Where cables pass from a robot's fixed duct into a turning hub, the two castings face each other 3 mm apart. Close most of that gap and keep the cables off the duct's metal edge.

- Duct: flat machined face, Ø148, with a Ø104 mouth through a 6 mm wall. Three M3 threads at radius 60, 120° apart.
- Hub: flat face 3 mm away, with a mouth of up to Ø138 on the same axis.
- The hub swings ±145° at up to 500°/s and may brush the piece, but must not jam on it.
- Leave at least Ø90 open, so that the harness and its plugs can be threaded by hand.
- 1600 a year, for dry indoor use.

If hub or cables touch this ring, they should slide. Acetal does that without grease, and it turns cleanly from tube.

The flange is 2 mm thick, which leaves 1 mm of running gap to the hub. At Ø146 it overlaps the hub's Ø138 mouth by 4 mm all round. A spigot of Ø103.6, 0.4 under the duct's mouth, centres the ring. It is 6 mm long, as deep as the duct's wall, so it covers the whole metal edge. The bore is 98 mm, with 1 mm chamfers where cables cross it.

Three countersunk M3 screws hold it. Their heads need 1.9 mm of depth, so they sink fully into the 2 mm flange and cannot catch the hub.

The part in build123d (millimetres):

```python
"""Gap ring."""

import math
from collections import namedtuple
from functools import cache
from build123d import *

Holes = namedtuple("Holes", "at way d depth kind seat pitch", defaults=("plain", None, None))
DOWN = (0, 0, -1)
CLEAR = {3: 3.4, 4: 4.5, 5: 5.5, 6: 6.6, 8: 9.0, 10: 11.0}
LEAD_IN = 0.5
COUNTERSINK = {3: 6.72, 5: 11.2, 6: 13.44}  # ISO 10642


def polar(r, angle, x=0, y=0):
    return x + r * math.cos(math.radians(angle)), y + r * math.sin(math.radians(angle))


def level(points, z):
    return [(p[0], p[1], z) for p in points]


DUCT_MOUTH = 104
RING_D, RING_T, RING_BORE, RING_SPIGOT, RING_PLAY = 146, 2, 98, 6, 0.4
RING_SCREWS = [polar(60, angle) for angle in (0, 120, -120)]


def rounded(points):
    """A face on XY through corners (x, y) or (x, y, radius)."""
    runs = []
    for before, here, after in zip(points[-1:] + points[:-1], points, points[1:] + points[:1]):
        p = Vector(*here[:2])
        if len(here) < 3:
            runs.append([p])
            continue
        a, b = (Vector(*before[:2]) - p).normalized(), (Vector(*after[:2]) - p).normalized()
        half = math.acos(a.dot(b)) / 2
        leg = here[2] / math.tan(half)
        runs.append([p + a * leg, p + (a + b).normalized() * (here[2] / math.sin(half) - here[2]), p + b * leg])
    edges = []
    for run, following in zip(runs, runs[1:] + runs[:1]):
        if len(run) == 3:
            edges.append(Edge.make_three_point_arc(*run))
        edges.append(Edge.make_line(run[-1], following[0]))
    return Face(Wire(edges))


def turned(profile):
    """A body of revolution about Z through corners (r, z) or (r, z, radius)."""
    return Solid.revolve(Plane.XZ * rounded(profile), 360, Axis.Z)


def chamfered(profile):
    """The corners of a lathe profile, with each (r, z, c) broken by a chamfer of c."""
    corners = []
    for before, here, after in zip(profile[-1:] + profile[:-1], profile, profile[1:] + profile[:1]):
        if len(here) < 3:
            corners.append(here)
            continue
        for other in (before, after):
            share = here[2] / math.dist(here[:2], other[:2])
            corners.append((here[0] + (other[0] - here[0]) * share, here[1] + (other[1] - here[1]) * share))
    return corners


RING_HOLES = Holes(level(RING_SCREWS, RING_T), DOWN, CLEAR[3], RING_T)
GAP_RING_PROFILE = chamfered([(RING_BORE / 2, RING_T, 1), (RING_D / 2, RING_T), (RING_D / 2, 0), ((DUCT_MOUTH - RING_PLAY) / 2, 0),
                              ((DUCT_MOUTH - RING_PLAY) / 2, -RING_SPIGOT, LEAD_IN), (RING_BORE / 2, -RING_SPIGOT, 1)])


@cache
def make_gap_ring():
    with BuildPart() as gap_ring:
        add(turned(GAP_RING_PROFILE))
        with Locations(*RING_HOLES.at):
            CounterSinkHole(RING_HOLES.d / 2, COUNTERSINK[3] / 2, RING_T, 90)
    return gap_ring.part


result = make_gap_ring()
```
